Each free front wheel of a toy car turns on its own plastic shaft, 4.75 mm across with two flats 3.65 mm apart, and two of these carry that shaft 28 mm apart. From the shaft's axis, a deck's underside lies 5 mm above and, at the inner position only, a floor's top lies 5 mm below; both have a 4 mm hole in line with the axis, and a child must be able to fit and remove the piece by hand. When a hand leans on one side of the nose, the outer one is pushed up with 42 N and the inner one down with 15 N, while the shaft normally turns at up to 300 rpm, dry and indoors. That makes 200,000 a year.

The deck and floor are 10 mm apart, so the body is 10 mm high and presses flat against them. The loads go into these faces, not into the pegs. Two pegs, 4.04 mm across and 3 mm long, stand above and below. They locate it and, 0.04 mm tight in their holes, keep it in place when the car is lifted. The same piece serves at the outer position, where the lower peg stays free.

The shaft runs in a plain 5 mm hole with 0.25 mm of play. With its flats upright it is only 3.65 mm wide. Over the 5.4 mm between the lead-ins, 42 N then gives 42/(3.65 x 5.4) = 2.1 MPa, low enough for ABS without a bush. With a flat upward, that flat's two edges carry 26 N each and bed in over 26/(40 x 5.4) = 0.12 mm at the 40 MPa that ABS bears, a harmless mark.

It is injection moulded, 6 mm thick and parted through the middle of the pegs. The ring round the hole runs into all four edges over a width of 4 mm, so that it is backed where the load arrives. Only the corners are sunk.

The part in OpenSCAD (millimetres):

```openscad
/*
Bearing block. Two carry each front shaft: the wheel presses the outer one up against the deck, and the inner one is pegged into deck and floor.
The shaft's axis is z here, and the deck lies toward +y.
*/

$fn = 96;

THICK = 6;
MARGIN = 5;  // last hole to edge
HOLE = 4;
GRIP = 0.04;
PEG = HOLE + GRIP;
PEG_L = 3;
PEG_NOTCH = [1.4, 1.4, 1];  // coring at a peg's root: along, across, deep
SHAFT_HOLE = 5;
RING_WALL = 1.2;  // wall round each hole and along the edge
RECESS = 1.2;  // depth of the sunk corners, on each face
RING_TIE = 4;  // width over which the shaft hole's ring runs into each edge
CORNER = 0.5;
LEAD_IN = 0.3;
SIDES = [1, -1];  // both ways along an axis
eps = 0.01;

// A peg along x, cored at its root from both faces.
module peg() {
    along = PEG_NOTCH[0];
    across = PEG_NOTCH[1];
    deep = PEG_NOTCH[2];
    r = PEG / 2;
    difference() {
        rotate([0, 90, 0])
            rotate_extrude()
                polygon([[0, -eps], [r, -eps], [r, PEG_L - LEAD_IN], [r - LEAD_IN, PEG_L], [0, PEG_L]]);
        for (s = SIDES)
            translate([-2 * eps, -across / 2, s * r - deep])
                cube([along + 2 * eps, across, 2 * deep]);
    }
}

// A through hole about its middle, with a lead-in at both mouths.
module bore(d, length) {
    r = d / 2;
    h = length / 2;
    rotate_extrude()
        polygon([
            [0, -h - eps], [r + LEAD_IN, -h - eps], [r + LEAD_IN, -h], [r, LEAD_IN - h],
            [r, h - LEAD_IN], [r + LEAD_IN, h], [r + LEAD_IN, h + eps], [0, h + eps]
        ]);
}

module outline() {
    offset(r = CORNER)
        offset(delta = -CORNER)
            square(2 * MARGIN, center = true);
}

// The sunk corners, between the edge walls and the shaft hole's ring.
module field() {
    difference() {
        square(2 * (MARGIN - RING_WALL), center = true);
        circle(SHAFT_HOLE / 2 + RING_WALL);
        for (turn = [0, 90])
            rotate(turn)
                square([2 * MARGIN, RING_TIE], center = true);
    }
}

difference() {
    linear_extrude(THICK, center = true)
        outline();
    for (s = SIDES)
        translate([0, 0, s * (THICK - RECESS + eps) / 2])
            linear_extrude(RECESS + eps, center = true)
                field();
    bore(SHAFT_HOLE, THICK);
}

for (s = SIDES)
    translate([0, s * MARGIN, 0])
        rotate(s * 90)
            peg();
```
